Close a solar toy van's underside, keep children from battery and gears, and form both bumpers. Datum in mm: centreline x 0, card nose y 0, ground z 0.

Chassis: opening x ±17.5, y 1.5–85; rim z 10 (ends 12.8). Bosses 3.6 across with 1.35 holes end at z 15.5 (x ±10, y 4.8, ribbed to y 9.4) and z 18 (x ±10, y 81.7, ribbed to y 77.1; x −7.5, y 69.8). Side windows 4.6 wide: y 40, from z 17.8.

Axles, 2 across, in downward-open slots: y 11 and 74.5, z 12.25. Gears: radius 5.87 on rear axle, x 2.9–4.7, with a hub of radius 2.5 from x 0.7 and a shoulder of radius 1.6 from x −0.1; radius 5.75 about y 68.14, z 15.63, x 5.5–7.1, with bearing blocks (x 1.1, 8.5) open at z 14.78. Motor, 7 across, needs upward pressure: x −14 to 0, y 62.3, z 19. Cell underside: z 11. Switch knob, 2 square: y 49, travel 2. Tail's card tongue: 14 wide. Bumper pull: 70 N down. Yearly: 20,000.

The 70 N pull decides how this part is held. At the front bumper it pries round the two front screws, so heel ribs reach 4.6 behind them and bear on the chassis's ribs. The pull acts 12.6 ahead of the heels' ends, so each screw takes 70 x 12.6 / 4.6 / 2 = 96 N. Webs tie the four corner screw towers to the bumpers, and snap hooks at y 40 hold the middle of the 1 mm plate.

It is ABS, moulded in two plates that part along the bumpers' noses. The front bumper is cored from below. The rear one is two bars 14.6 apart, which lets the card's tongue through.

Both gear wheels hang below the plate's top, so shallow pans surround them with 0.3 of room at the tips. Tongues close the axle slots and posts close the gear's bearing blocks. A hollow plinth under the motor carries a foam pad that presses it up, and the fifth screw, beside it, takes that push.

The part in CadQuery (millimetres):

```python
"""Floor."""

from math import cos, radians, sin, tan
import cadquery as cq

CARD = 0.5
WHEEL_D = 24.5
AXLE_Z = WHEEL_D / 2
FRONT_Y, REAR_Y = 11, 74.5
AXLE_D = 2
AXLE_PLAY, END_FLOAT = 0.1, 0.4
HALF_W = 19
BONNET_Z = 24
BACK_Y = 87
WALL, DRAFT, RIB_DRAFT = 1, 1, 0.5
CHASSIS_HALF, NOSE_Y, TAIL_Y = HALF_W - CARD, CARD, BACK_Y - 2 * CARD
BASE_Z = 10
SEAM_Z = 12.8
DECK_Z = BONNET_Z
CEILING_Z, FLOOR_Z = DECK_Z - WALL, BASE_Z + WALL
PANEL_Z = 21.5
BAY_Z = PANEL_Z - WALL
JOURNAL_L, JOURNAL_PAD_W = 1.7, 5
WALL_CUT = 1.6  # how far the floor's end walls reach in
RIB, RIB_L, ROOT_R = 0.9, 3, 0.25
BOSS_H = 5
FIT = 0.1  # between floor and chassis
STEP_Y, BUMPER_Y, BUMPER_Z, BUMPER_T, BUMPER_HALF, BUMPER_END_R = -1.8, -4.4, 10.6, 2.4, 18.2, 2.6
REAR_BUMPER_Y, REAR_BUMPER_Z, REAR_BUMPER_T, REAR_BUMPER_X, REAR_BUMPER_END_R = 89.6, 11.3, 2.5, 7.3, 2
PAN_GAP, PAN_SIDE = 0.3, 0.6  # room round each gear wheel in its pan, and beside it
SIDE_RIB_H = 3
HOOK_Y = 40
HOOK_W = 4
HOOK_Z = 18
HOOK_BARB = 0.6
HOOK_NOSE = 1.8
TOWER_BORE, TOWER_D = 3.8, 5.8
SCREW_CLEAR = 2
CORNER_SCREW_X, CORNER_SCREW_IN = 10, 4.3  # two screws behind each bumper
HEEL_L, HEEL_W = 4.6, 1.2  # ribs of floor and chassis that butt behind each of them, and take a pull on the bumper
ENDS = ((NOSE_Y, 1, BAY_Z - BOSS_H), (TAIL_Y, -1, CEILING_Z - BOSS_H))  # y of the end wall, the way inward, end of its bosses
PINION_TEETH, COUNTER_TEETH, AXLE_TEETH, FIRST_MODULE, SECOND_MODULE = 8, 37, 28, 0.3, 0.4
SHIFT = 0.33
FIRST_CENTRES, SECOND_CENTRES = FIRST_MODULE * (PINION_TEETH + COUNTER_TEETH) / 2, SECOND_MODULE * (PINION_TEETH + AXLE_TEETH) / 2
COUNTER_R, AXLE_GEAR_R = FIRST_MODULE * (COUNTER_TEETH / 2 + 1 - SHIFT), SECOND_MODULE * (AXLE_TEETH / 2 + 1 - SHIFT)  # over the tips
TRAIN_RISE, MOTOR_RISE = 28, 30  # from the axle up to the countershaft, and on to the motor
COUNTER_Y, COUNTER_Z = REAR_Y - SECOND_CENTRES * cos(radians(TRAIN_RISE)), AXLE_Z + SECOND_CENTRES * sin(radians(TRAIN_RISE))
MOTOR_Y, MOTOR_Z = COUNTER_Y - FIRST_CENTRES * cos(radians(MOTOR_RISE)), COUNTER_Z + FIRST_CENTRES * sin(radians(MOTOR_RISE))
MOTOR_D = 7
PINION_X = 0.8
PINION_HUB_L = 4
PINION_W = 3
COUNTER_WHEEL_W = 1.6
THRUST_L = 0.4
COUNTER_L = PINION_W + COUNTER_WHEEL_W + 2 * THRUST_L  # over its thrust faces
COUNTER_WHEEL_X = PINION_X + PINION_HUB_L + PINION_W / 2
COUNTER_X = COUNTER_WHEEL_X - PINION_W / 2  # middle of the compound gear
STUB_D = 1.5
STUB_PLAY = 0.1
BLOCK_T = 1.6
BLOCK_W = 3.8
BLOCK_XS = [COUNTER_X + side * (COUNTER_L + END_FLOAT + BLOCK_T) / 2 for side in (-1, 1)]
BLOCK_Z = COUNTER_Z - STUB_D / 2 - STUB_PLAY
AXLE_GEAR_W, GEAR_HUB_D, GEAR_L, GEAR_GAP = 1.8, 5, 4, 0.8  # the gap lies between the two gear wheels
GEAR_X = COUNTER_WHEEL_X - COUNTER_WHEEL_W / 2 - GEAR_GAP  # flat face of the axle gear
SHOULDER_T = 0.8
PAN_Z = AXLE_Z - AXLE_GEAR_R - PAN_GAP - WALL
SADDLE_XS = (-2.5, -12.5)
MOTOR_PAD_X = sum(SADDLE_XS) / 2
GEAR_SCREW_Y = 69.8  # a fifth screw takes the push of the motor's pad, and keeps the floor shut on the gears' bearings
FLOOR_SCREWS = [*((side * CORNER_SCREW_X, y + way * CORNER_SCREW_IN, z) for y, way, z in ENDS for side in (-1, 1)),
                (MOTOR_PAD_X, GEAR_SCREW_Y, CEILING_Z - BOSS_H)]  # x, y, end of the boss
CELL_T = 6.8
PAD_D = 8
CELL_Z = FLOOR_Z + CELL_T
PAD_GAP = BAY_Z - CELL_Z
PLINTH_Z = MOTOR_Z - MOTOR_D / 2 - PAD_GAP
BOARD_Y = 45.5
BOARD_HOLES = ((-10, 3.5), (10, 3.5))  # from the board's middle
KNOB = 2
THROW = 2
SWITCH_Y = BOARD_Y + BOARD_HOLES[0][1]
SIDES = (-1, 1)
FROM_BASE = (True, True, False)


def level(z, x=0, y=0):
    return cq.Workplane("XY", origin=(x, y, z))


MIDDLE_Y, CHASSIS_L = (NOSE_Y + TAIL_Y) / 2, TAIL_Y - NOSE_Y
FLOOR_HALF, END_WALL = CHASSIS_HALF - WALL - 2 * FIT, WALL_CUT - FIT


def bar(x0, x1, y0, y1, z, thick, end_r, way):
    """A round-nosed bumper bar whose nose points along way, rounded off at both ends."""
    nose, root = (">Y", "<Y") if way > 0 else ("<Y", ">Y")
    return (
        level(z, x0, y0)
        .box(x1 - x0, y1 - y0, thick, centered=(False, False, True))
        .edges(f"|Z and {nose}").fillet(end_r)
        .faces("|Z").edges(f"not {root}").fillet(thick / 2 - 0.1)
    )


def pans(grow):
    """The room in the floor for both gear wheels and for the axle gear's hub and shoulder, larger by grow."""
    rooms = ((REAR_Y, AXLE_Z, AXLE_GEAR_R, GEAR_X - AXLE_GEAR_W, GEAR_X),
             (REAR_Y, AXLE_Z, GEAR_HUB_D / 2, GEAR_X - GEAR_L - SHOULDER_T, GEAR_X - AXLE_GEAR_W),
             (COUNTER_Y, COUNTER_Z, COUNTER_R, COUNTER_WHEEL_X - COUNTER_WHEEL_W / 2, COUNTER_WHEEL_X + COUNTER_WHEEL_W / 2))
    bowl = cq.Workplane("XY")
    for y, z, r, x0, x1 in rooms:
        rim, x0, x1 = r + PAN_GAP + grow, x0 - PAN_SIDE - grow, x1 + PAN_SIDE + grow
        lean = rim * tan(radians(2 * DRAFT))
        section = (
            cq.Sketch()
            .polygon([(x1 + lean, 0), (x1, rim), (x0, rim), (x0 - lean, 0), (x1 + lean, 0)])
            .vertices(">Y").fillet(ROOT_R + grow)
        )
        bowl = bowl.union(level(z, 0, y).placeSketch(section).revolve(360, (0, 0, 0), (1, 0, 0)))
    return bowl.cut(level(FLOOR_Z, 0, REAR_Y).box(100, 100, 100, centered=FROM_BASE))


def ribs(points, width, length, z):
    """Drafted ribs on the floor, width by length at their upper end z."""
    spread = 2 * (z - FLOOR_Z) * tan(radians(RIB_DRAFT))
    return (
        level(FLOOR_Z)
        .pushPoints(points)
        .rect(width + spread, length + spread)
        .extrude(z - FLOOR_Z, taper=RIB_DRAFT)
    )


# Front bumper: a step under the card flaps, and the bar
floor = (
    level(BASE_Z, 0, STEP_Y)
    .box(2 * CHASSIS_HALF - 2 * FIT, NOSE_Y + END_WALL - STEP_Y, SEAM_Z - BASE_Z, centered=(True, False, False))
    .edges("|Z and <Y").fillet(1.4)
    .faces(">Z").edges("not >Y").fillet(0.8)
)
floor = floor.union(bar(-BUMPER_HALF, BUMPER_HALF, BUMPER_Y, NOSE_Y, BUMPER_Z, BUMPER_T, BUMPER_END_R, -1))

# Plate, tail wall and the two rear bumper bars
floor = floor.union(level(BASE_Z, 0, MIDDLE_Y).box(2 * FLOOR_HALF, CHASSIS_L - WALL, WALL, centered=FROM_BASE))
floor = floor.union(
    level(BASE_Z, 0, TAIL_Y - END_WALL / 2)
    .box(2 * CHASSIS_HALF - 2 * FIT, END_WALL, SEAM_Z - BASE_Z, centered=FROM_BASE)
)
for x0, x1 in ((REAR_BUMPER_X, BUMPER_HALF), (-BUMPER_HALF, -REAR_BUMPER_X)):
    floor = floor.union(bar(x0, x1, TAIL_Y, REAR_BUMPER_Y, REAR_BUMPER_Z, REAR_BUMPER_T, REAR_BUMPER_END_R, 1))

# The front bumper is cored from below
floor = floor.cut(
    level(BUMPER_Z - BUMPER_T / 2, 0, (BUMPER_Y + NOSE_Y) / 2 + 0.2)
    .slot2D(2 * BUMPER_HALF - 4, 2.2)
    .extrude(BUMPER_T - WALL, taper=DRAFT)
)

# Side ribs, which stiffen it and lead into the chassis, from each journal pad to the hook
for y0, y1 in ((FRONT_Y, HOOK_Y), (HOOK_Y, REAR_Y)):
    floor = floor.union(
        level(FLOOR_Z)
        .pushPoints([(side * (FLOOR_HALF - 0.55), (y0 + y1) / 2) for side in SIDES])
        .rect(1.1, y1 - y0 - JOURNAL_PAD_W - 1.5)
        .extrude(SIDE_RIB_H, taper=DRAFT)
    )

# Tongues that close the axle slots
floor = floor.union(
    level(BASE_Z)
    .pushPoints([(side * (CHASSIS_HALF - FIT - JOURNAL_L / 2), y) for side in SIDES for y in (FRONT_Y, REAR_Y)])
    .rect(JOURNAL_L, AXLE_D)
    .extrude(AXLE_Z - AXLE_D / 2 - AXLE_PLAY - BASE_Z)
)

# Snap hooks
outline = ((0, FLOOR_Z), (0.07, HOOK_Z), (HOOK_BARB, HOOK_Z), (HOOK_BARB, HOOK_Z + 0.3), (-0.2, HOOK_Z + HOOK_NOSE), (-0.8, HOOK_Z + HOOK_NOSE), (-WALL, FLOOR_Z))
for side in SIDES:
    floor = floor.union(
        cq.Workplane("XZ", origin=(0, HOOK_Y, 0))
        .polyline([(side * (FLOOR_HALF + x), z) for x, z in outline])
        .close()
        .extrude(HOOK_W / 2, both=True)
    )

# Pans round the gear wheels, with a flat for the sprue
floor = floor.union(pans(WALL))
floor = floor.union(
    level(PAN_Z, GEAR_X - AXLE_GEAR_W / 2, REAR_Y)
    .circle(AXLE_GEAR_W / 2 + PAN_SIDE / 2)
    .extrude(WALL / 2)
)
floor = floor.cut(pans(0))

# Screw towers
for x, y, z in FLOOR_SCREWS:
    height = z - FLOOR_Z
    floor = floor.union(
        level(FLOOR_Z, x, y)
        .circle(TOWER_D / 2 + height * tan(radians(DRAFT)))
        .extrude(height, taper=DRAFT)
    )

# A web joins each corner tower to its bumper, and a heel bears on the chassis behind it
for y, way, z in ENDS:
    webs = [(side * CORNER_SCREW_X, y + way * (CORNER_SCREW_IN + WALL) / 2) for side in SIDES]
    floor = floor.union(ribs(webs, TOWER_D - WALL, CORNER_SCREW_IN - WALL, SEAM_Z))
    heels = [(side * CORNER_SCREW_X, y + way * (CORNER_SCREW_IN + HEEL_L / 2)) for side in SIDES]
    floor = floor.union(ribs(heels, HEEL_W, HEEL_L, z))

# Hollow plinth for the motor's pad, webbed to the fifth tower, with two ribs that catch the motor in a knock
plinth_l, plinth_w, rib_z = SADDLE_XS[0] - SADDLE_XS[1] + WALL, PAD_D + WALL, MOTOR_Z - MOTOR_D / 2 - 2 * FIT
plinth = (
    level(FLOOR_Z, MOTOR_PAD_X, MOTOR_Y)
    .box(plinth_l, plinth_w, PLINTH_Z - FLOOR_Z, centered=FROM_BASE)
    .union(
        level(FLOOR_Z, MOTOR_PAD_X, MOTOR_Y)
        .box(TOWER_D - WALL, GEAR_SCREW_Y - MOTOR_Y, PLINTH_Z - FLOOR_Z, centered=(True, False, False))
    )
)
floor = floor.union(plinth)
hollow = cq.Sketch().rect(plinth_l - 2 * WALL, plinth_w - 2 * WALL).vertices().fillet(0.5)
floor = floor.cut(
    level(BASE_Z, MOTOR_PAD_X, MOTOR_Y)
    .placeSketch(hollow)
    .extrude(PLINTH_Z - FLOOR_Z, taper=DRAFT)
)
floor = floor.union(
    level(PLINTH_Z)
    .pushPoints([(x, MOTOR_Y) for x in SADDLE_XS])
    .rect(WALL, RIB_L)
    .extrude(rib_z - PLINTH_Z, taper=RIB_DRAFT)
)

# Posts that butt on the bearing blocks and close their slots; a rib ties the nearer one to that tower
posts = [(x + side * (BLOCK_T - WALL) / 2, COUNTER_Y) for x, side in zip(BLOCK_XS, SIDES)]
floor = floor.union(ribs(posts, WALL, BLOCK_W, BLOCK_Z))
tie = ((MOTOR_PAD_X + BLOCK_XS[0]) / 2, (GEAR_SCREW_Y + COUNTER_Y) / 2)
floor = floor.union(ribs([tie], BLOCK_XS[0] - MOTOR_PAD_X, RIB, FLOOR_Z + SIDE_RIB_H))

# The towers' bores
for x, y, z in FLOOR_SCREWS:
    depth = z - WALL - BASE_Z
    floor = floor.cut(
        level(BASE_Z, x, y)
        .circle(TOWER_BORE / 2 + depth * tan(radians(DRAFT)))
        .extrude(depth, taper=DRAFT)
    )
    floor = floor.cut(level(z - WALL, x, y).circle(SCREW_CLEAR / 2).extrude(WALL))

# Slot for the switch's knob
floor = floor.cut(
    level(BASE_Z, 0, SWITCH_Y)
    .box(KNOB + THROW + 1, KNOB + 1, WALL, centered=FROM_BASE)
    .edges("|Z").fillet(0.5)
)

result = floor
```
